A greenhouse trolley has four driven axles, each with a floor wheel of 200 mm. Beside it we need a roller that carries the trolley on heating pipes and keeps it on them.

Measure outward from the floor wheel's outer face. The axle is 25 mm thick and ends at 96 mm, where a 40 mm washer closes it. A parallel key 8 × 7 × 40 mm sits in it, centred at 48 mm and standing 3 mm proud. The pipe's centre also lies at 48 mm. It is steel, 51 mm thick, and may lie right on the floor; the floor wheel must then hang free. On the path the roller must clear the floor by 20 mm.

Load: up to 1,000 N and 20 Nm drive torque. Wet, dusty, no lubrication, and the painted pipes must not be scored. 80 a year.

Steel on painted pipes would score them, so the roller is acetal, turned from rod. It needs no grease and doesn't rust.

On a pipe lying on the floor, the wheel hangs free if the tread is over 98 mm. I take 110 mm, which lifts the wheel 6 mm. The flange is 148 mm, so it passes 26 mm above the path.

The flange lies on the inner side, next to the floor wheel, and slopes into the tread between 12 and 20 mm. About 11 mm remain between slope and pipe. With a roller at each side, the trolley can wander that far and is then led back gently. The tread fills the rest of the axle, so the end washer holds the roller against the wheel.

The keyway runs right through, as it is broached. At 20 Nm the key presses on 32 × 3 mm with about 15 MPa, which acetal bears.

CAD program (build123d, mm):

```python
"""Rail roller."""

from functools import cache
from build123d import *

LEAD_IN = 0.3
PLAY = 0.04
AXLE_D = 25
ROLLER_D = 110
ROLLER_FLANGE = 150
ROLLER_WIDTH = 96


def section(points, lead_in=0.0):
    """Half the section of a round piece from (diameter, z) corners; lead_in chamfers the outer ones."""
    corners = [Vector(d / 2, 0, z) for d, z in points]
    corners = [b for a, b in zip(corners[-1:] + corners, corners) if (b - a).length > 1e-6]
    turn = sum(a.cross(b).Y for a, b in zip(corners, corners[1:] + corners[:1]))
    out = []
    for a, b, c in zip(corners[-1:] + corners, corners, corners[1:] + corners[:1]):
        outer = lead_in and (b - a).cross(c - b).Y * turn > 1e-6 and abs((b - a).dot(c - b)) < 1e-6 and min((b - a).length, (c - b).length) > 2.2 * lead_in and b.X
        out += [b + (a - b).normalized() * lead_in, b + (c - b).normalized() * lead_in] if outer else [b]
    return Face(Wire.make_polygon(out))


def block(xs, ys, zs):
    return Solid.make_box(*(max(v) - min(v) for v in (xs, ys, zs)), Plane((min(xs), min(ys), min(zs))))


def centred(size):
    return -size / 2, size / 2


KEY = (8, 7, 40)
HUB_KEYWAY = 3.3
ROLLER = [(AXLE_D, 0), (ROLLER_FLANGE - 2, 0), (ROLLER_FLANGE - 2, 12), (ROLLER_D, 20), (ROLLER_D, ROLLER_WIDTH), (AXLE_D, ROLLER_WIDTH)]


def keyway(d, z0, z1):
    add(block((0, d / 2 + HUB_KEYWAY), centred(KEY[0] + PLAY), (z0, z1)), mode=Mode.SUBTRACT)


@cache
def make_rail_roller():
    with BuildPart() as roller:
        revolve(section(ROLLER, LEAD_IN), Axis.Z)
        keyway(AXLE_D, 0, ROLLER_WIDTH)
    return roller.part


result = make_rail_roller()
```
